A robot's column turns on a hollow reducer, and all its cables rise through the middle. Something must keep them off the reducer's fast inner shaft. Heights are from the reducer's output face.
- The inner shaft has a bore of 46 mm and turns at up to 1,600 rpm. With its pulley and screws it reaches 85 mm down.
- The cable bundle is 39 mm thick. It twists with the column, 50° each way.
- A turntable 20 mm thick is bolted onto the output face. It has a through hole of 51 mm and, in its underside, a recess 63 mm across and 2.6 mm deep.
- The output's own bore is 55.4 mm.
- The part turns with the column and must not work loose or chafe the cables.
- Dry indoor use; 5 a year.

The space is a ring between a 39 mm bundle and a 46 mm spinning bore, so the wall has to be thin. I make a tube 44 mm outside and 40.8 mm inside: 1 mm clear of the shaft, 0.9 mm round the cables, and 1.6 mm of wall. It reaches 87 mm down, past the pulley, so no cable can touch a turning edge.

A collar 62.6 mm across and 2.5 mm thick lies in the turntable's recess. The output face shuts it in with 0.1 mm to spare, and no screw is needed. Powder printing holds only about ±0.3 mm, so a collar printed at 2.5 mm could come out up to 0.2 mm too thick for the recess and keep the turntable off the output face. I have it printed at 2.8 mm, with the extra on its underside, and turn every one down to 2.5 mm there before it is fitted.

A collar printed thin enough to fit unturned could come out at 1.9 mm. Its 0.7 mm of play would let the tube tip 0.95 mm sideways at the shaft's lower end, and with 0.2 mm of side play in the turntable that is more than the 1 mm gap. With 0.1 mm of play the two come to only 0.34 mm. Above the collar the tube thickens to 50.6 mm to fill the hole in the turntable.

The inner edge is rounded by 3 mm at the top and 0.8 mm at the foot, where the cables bend over it. PA12 is printed from powder: it is tough, and slides well against cable jackets, and five a year would not pay for a mould.

The model, in OpenSCAD:

```openscad
// Trunk guide.

$fn = 96;

// the reducer that it sits in
depth = 40;
out_z = 30;
shaft = 55;
bore = 46;

INPUT_END = 8;
// a cable guide: clear of the reducer's input; its collar, printed 0.3 thicker and turned to this; its seat
GUIDE_GAP = 1;
GUIDE_COLLAR = 2.5;
PRINT_PLAY = 0.2;
TABLE_T = 20;

height = TABLE_T;
wall = 1.6;

r = bore / 2 - GUIDE_GAP;
neck = (bore + 5) / 2 - PRINT_PLAY;
collar = (shaft + 8) / 2 - PRINT_PLAY;
foot = -out_z - depth - INPUT_END - 9;

foot_round = wall / 2;
mouth_round = 3;

// Points of a quarter circle, counterclockwise from the angle start.
function quarter(centre, radius, start) =
    let (steps = $fn / 4)
    [for (k = [0 : steps])
        let (a = start + 90 * k / steps)
        centre + radius * [cos(a), sin(a)]];

rotate_extrude()
    polygon(concat(
        quarter([r - wall + foot_round, foot + foot_round], foot_round, 180),
        [
            [r, foot],
            [r, 0],
            [collar, 0],
            [collar, GUIDE_COLLAR],
            [neck, GUIDE_COLLAR],
            [neck, height]
        ],
        quarter([r - wall + mouth_round, height - mouth_round], mouth_round, 90)
    ));
```
